- Job: passes the wing's lift into the nylon hull of an unmanned aircraft, and holds the rear ends of two payload rails.
- Datum: x from the centre plane, z from the deck.
- Wing joiner: a flat lug, x ±46, z 640 to 688. Four M8 bolts at x ±32, z 652 and 676; two 6 mm dowels at (-16, 648) and (16, 684).
- Hull: a flat web to bond to, lying outside x ±104 and below z 445. The hull's inner wall is at about x ±144.
- Rails: 8 wide, 10 high, at x ±92, z 455 to 465, passing through.
- Cables run fore and aft over both shoulders; the nearest are up to 8 mm thick, at x ±89, z 666.
- Loads: 1.3 kN upward at the bolts; 90 N down from each rail.
- Salt air. 12 a year.

The joiner and the hull meet this part on flat faces, so it can be a flat plate: 3 mm 6061-T6, cut by laser and anodised against salt.

It is 236 mm wide, so that a 14 mm strip on each side overlaps the hull's web for the bond. The top corners slope from x 118 to x 56, which leaves about 3.5 mm beside the nearest cable. That is too little beside a bare laser-cut edge, on which a soft cable that sags or shakes can chafe through. So both slopes get a rubber edge strip, at most 2 mm thick, glued on before the cables are laid. It runs from z 632, just above the hull's web, to the top corner, and leaves about 1.5 mm beside the cable.

The band above the large window carries the lift out to the sides. At the bolts, 650 N x 79 mm is 51 N m. The band is 68 mm high there, less two 9 mm holes, which gives about 27 MPa against a yield of 240. That leaves room for a 176 x 136 window and two smaller ones to save weight. The rail slots have 0.2 mm of play all round for glue.

The dowels fix the wing's position, so their holes are finish-reamed together with the joiner once the two are bolted up. Cut at the finished 6 mm, they would leave nothing to ream, so the laser cuts them at 5 mm. They guide a 5 mm drill into the joiner; then a 5.8 mm drill and the reamer go through both parts. The joiner's designer is asked to leave out its two dowel holes: the bolts have 0.5 mm of play to each side, so holes made beforehand might not line up.

The part in FreeCAD (millimetres):

```python
"""Main frame, drawn lying flat: y is the height above the deck (z in the brief), and the thickness runs forward along z."""

import FreeCAD as App
import Part
from FreeCAD import Vector

CLEAR = {3: 3.4, 4: 4.5, 5: 5.5, 6: 6.6, 8: 9}
SILL_Z = 630
RAIL_X = 92
RAIL_Z = 465
RAIL_W = 8
RAIL_H = 10
MAIN_FRAME_T, MAIN_FRAME_X, MAIN_FRAME_Z = 3, 118, (420, 692)
JOINER_BOLTS, JOINER_DOWELS, DOWEL_PILOT = ((-32, 652), (32, 652), (-32, 676), (32, 676)), ((-16, 648), (16, 684)), 5  # drilled and reamed to 6 together with the joiner


def both(points):
    """The points and their mirror images across x = 0."""
    return [(side * p[0], *p[1:]) for p in points for side in (1, -1)]


def round_corners(solid, radius):
    """Fillet the edges that run through the thickness."""
    edges = [e for e in solid.Edges if abs(e.CenterOfMass.z - MAIN_FRAME_T / 2) < 1e-4]
    return solid.makeFillet(radius, edges)


def holes(d, points):
    """Cutters for round holes through the frame."""
    return [Part.makeCylinder(d / 2, MAIN_FRAME_T + 2, Vector(px, py, -1)) for px, py in points]


def windows(width, height, radius, points):
    """Cutters for windows with rounded corners, centred on the points."""
    return [
        round_corners(Part.makeBox(width, height, MAIN_FRAME_T + 2, Vector(px - width / 2, py - height / 2, -1)), radius)
        for px, py in points
    ]


def rail_slots():
    return windows(RAIL_W + 0.4, RAIL_H + 0.4, 0.2, both([(RAIL_X, RAIL_Z - RAIL_H / 2)]))


x, (z0, z1) = MAIN_FRAME_X, MAIN_FRAME_Z
half = [(x - 40, z0), (x, z0 + 34), (x, SILL_Z - 8), (56, z1)]  # the slope at the top gets a rubber edge strip beside the cables
points = [Vector(px, pz, 0) for px, pz in half + [(-px, pz) for px, pz in half[::-1]]]
outline = Part.Face(Part.makePolygon(points + points[:1]))
frame = round_corners(outline.extrude(Vector(0, 0, MAIN_FRAME_T)), 8)

cutters = windows(176, 136, 30, [(0, 556)])
cutters += windows(62, 30, 12, both([(39, 454)]))
cutters += rail_slots()
cutters += holes(CLEAR[8], JOINER_BOLTS)
cutters += holes(DOWEL_PILOT, JOINER_DOWELS)

result = frame.cut(cutters)
Part.show(result)
```
